Two arms join the drawer front of a benchtop oven to its slides, which makes 4,000 a year. In mm from mid-width, the drawer front's face and the bench, the right one stands on two M4 posts that end at y 7.4, at x 171.3, heights 62 and 98, and is screwed to the slide rail's inner face, x 187.3, at y 66 and 166, height 80; the left one's places are mirrored. On its way it passes, without touching, through a 5×23 opening centred on x 186.3, height 80, in a plate that reaches 280 °C and lies at y 16.4 to 17.6; further back a chamber wall stands at x 183.8, only low screw heads fit inside the slide, and the tray with its 1 kg load puts about 1 N m on each arm's foot, tipping it backwards.

The arm carries the drawer from the cool front and must stay clear of the hot plate. It is 2 mm stainless 304, laser cut, folded once and tapped; bare, it has no coating to suffer near 280 °C.

The long leg is 20 mm high and passes the plate's opening with 1.5 mm on every side. The foot widens to 50 mm in height to reach both posts, and starts to widen 3 mm beyond the bend.

Between foot and bend the tray's moment twists the 20 x 2 mm strip: 1000 / (0.31 x 20 x 2²) = 40 MPa. At 1 mm it would be about 160 MPa, above the roughly 120 MPa at which 304 yields in shear.

Beside the chamber there are 3.5 mm, too few for the arm and a 3.2 mm nut, so the two M4 threads are cut in the arm. It is symmetrical about its middle height; turned over, the same piece fits the left side.

CAD program (build123d, mm):

```python
"""Drawer arm. The drawer rail lies on x = 0, and z = 0 is 80 above the bench; the foot points to -x, and stands on two posts of the cool front."""

from build123d import *

RIGHT = (1, 0, 0)
UP = (0, 0, 1)
CLEAR_M4 = 4.5
CASE_T = 1
NOTCH = 20  # depth of the recess in the case that takes the drawer front
SEAL_GAP = 2.4
PLATE_T = 1.2
PLATE_BACK = NOTCH - SEAL_GAP
PLATE_FRONT = PLATE_BACK - PLATE_T
BUSH_L = 9
POST_L = PLATE_FRONT - CASE_T - BUSH_L
ARM_T, ARM_H, ARM_END = 2, 20, 185
ARM_FOOT, ARM_FOOT_H, ARM_NECK = 25, 50, 7
ARM_POST_IN, ARM_POST_PITCH = 16, 36
SLIDE_Y = 22
RAIL_HOLES = (44, 144)  # from the drawer rail's front end


def seat(at, way):
    """The place of a fastener: where it bears, and the way its head points."""
    return Plane(at, z_dir=way).location


def front_plane(y):
    """Sketches read as (x, z); a positive extrusion goes to the front."""
    return Plane.XZ.offset(-y)


def span(u0, u1, v0, v1, mode=Mode.ADD):
    """A rectangle by its edges, in the sketch being built."""
    with Locations(((u0 + u1) / 2, (v0 + v1) / 2)):
        Rectangle(abs(u1 - u0), abs(v1 - v0), mode=mode)


def pierce(seats, d, depth=3):
    with Locations(*seats):
        Hole(d / 2, depth)


def bent(plane, t, *path):
    """Section of a bent strip. The corners (u, v) follow one face, with the metal on their left; a third number is an inside radius other than t."""
    face = [Vector(c[:2]) for c in path]
    lefts = [Vector(UP).cross(b - a).normalized() for a, b in zip(face, face[1:])]
    other = [p + (m + n) * (t / (1 + m.dot(n))) for p, m, n in zip(face, [lefts[0], *lefts], [*lefts, lefts[-1]])]
    with BuildSketch(plane) as section:
        Polygon(*face, *other[::-1], align=None)
        for k in range(1, len(path) - 1):
            r = path[k][2] if len(path[k]) > 2 else t
            outer, inner = (face[k], other[k]) if lefts[k - 1].cross(lefts[k]).Z > 0 else (other[k], face[k])
            fillet(section.vertices().sort_by_distance(inner)[0], r)
            fillet(section.vertices().sort_by_distance(outer)[0], r + t)
    return section.sketch


sole = CASE_T + POST_L
with BuildPart() as arm:
    extrude(bent(Plane.XY, ARM_T, (-ARM_FOOT, sole), (0, sole), (0, ARM_END)), ARM_H / 2, both=True)
    fillet(arm.edges().filter_by(Axis.X).group_by(Axis.Y)[-1], 5)
    with BuildSketch(front_plane(sole + ARM_T)) as foot:
        span(-ARM_FOOT, -ARM_NECK, -ARM_FOOT_H / 2, ARM_FOOT_H / 2)
        fillet(foot.vertices(), 3)
        with Locations((-ARM_POST_IN, 0)), GridLocations(0, ARM_POST_PITCH, 1, 2):
            Circle(CLEAR_M4 / 2, mode=Mode.SUBTRACT)
    extrude(amount=ARM_T)
    pierce([seat((0, SLIDE_Y + y, 0), RIGHT) for y in RAIL_HOLES], 4)  # M4

result = arm.part
```
